Sheet covers hide the pivot bolts on both sides of a lifting arm's head, and each cover is held by two of these lugs, so 600 are needed a year. A lug stands out from the flat outer face of a steel upright. The cover is a channel of 2 mm sheet, 66 mm wide inside, and its front rests 108 mm from the upright. One M6 x 12 screw enters through that front, on the lug's middle. Below the upper lug sits a pivot washer 52 mm across, centred 36 mm under the screw's axis. The cover weighs under 2 kg, but someone may lean on it with 300 N.

This is a short arm with a thread in its end. I cut it from 12 mm S355 plate, 58 mm wide and 108 mm long, so that it reaches from the upright to the back of the cover's front. The width leaves 4 mm on each side inside the channel, enough for paint and a slightly crooked weld.

The washer sets the thickness. Its edge lies 10 mm below the screw's axis, and half of 12 mm leaves 4 mm of air. A 5 mm fillet under the lug's middle would fill that and lift the washer, so the weld runs along the top, and below only for 10 mm at each end. There are also 3 mm of metal above and below the M6 thread. If someone leans on the cover, 300 N x 108 mm bends the root with 23 MPa. The top weld then holds 2,700 N, which is 13 MPa in its 3.5 mm throat.

The thread is 14 mm deep, and the screw uses 10 mm of it. The blank is laser cut, and its end is drilled and tapped in a jig.

The model, in build123d:

```python
"""Cover lug."""

from functools import cache
from math import radians, tan
from build123d import *

G18, G14, G12, G34 = 9.73, 13.16, 20.95, 26.44  # ISO 228 pipe threads
PITCH = {5: 0.8, 6: 1, 8: 1.25, 10: 1.5, 12: 1.75, 16: 2, 19: 1, 20: 2.5, 22: 1, 27: 2, 30: 2, 45: 1.5, 70: 2, 85: 2, G18: 0.907, G14: 1.337, G12: 1.814, G34: 1.814}
CORE = {5: 4.2, 6: 5, 8: 6.8, 10: 8.5, 12: 10.2, 16: 14, 20: 17.5, 27: 25, 30: 28, G18: 8.8, G14: 11.8, G12: 19, G34: 24.5}
LUG_T = 12
COVER_D = 110
COVER_T = 2
COVER_LUG_W = 58


def half_section(points):
    with BuildSketch(Plane.XZ) as half:
        Polygon(*points, align=None)
    return half.sketch


@cache
def drilling(d, depth, core=None, core_depth=None):
    """The room of a blind hole below z = 0, ending in the drill's point."""
    core, core_depth = core or d, core_depth or depth
    step = [(d / 2, -depth), (core / 2, -depth)] if core < d else []
    with BuildPart() as room:
        revolve(half_section([(0, 0), (d / 2, 0), *step, (core / 2, -core_depth), (0, -core_depth - core / 2 / tan(radians(59)))]), Axis.Z)
    return room.part


def tapped(d, depth, *mouths, drilled=None):
    """In the open part: blind tapped holes, drilled two pitches deeper than their thread."""
    with Locations(*mouths):
        add(drilling(d, depth, CORE[d], drilled or depth + round(2 * PITCH[d] + 0.4)), mode=Mode.SUBTRACT)


def facing(point, way):
    """A place at the point, with its z along the way."""
    return Plane(point, z_dir=way).location


with BuildPart() as part:
    Box(COVER_LUG_W, COVER_D - COVER_T, LUG_T, align=(Align.CENTER, Align.MIN, Align.MIN))
    tapped(6, 14, facing((0, COVER_D - COVER_T, LUG_T / 2), (0, 1, 0)))

result = part.part
```
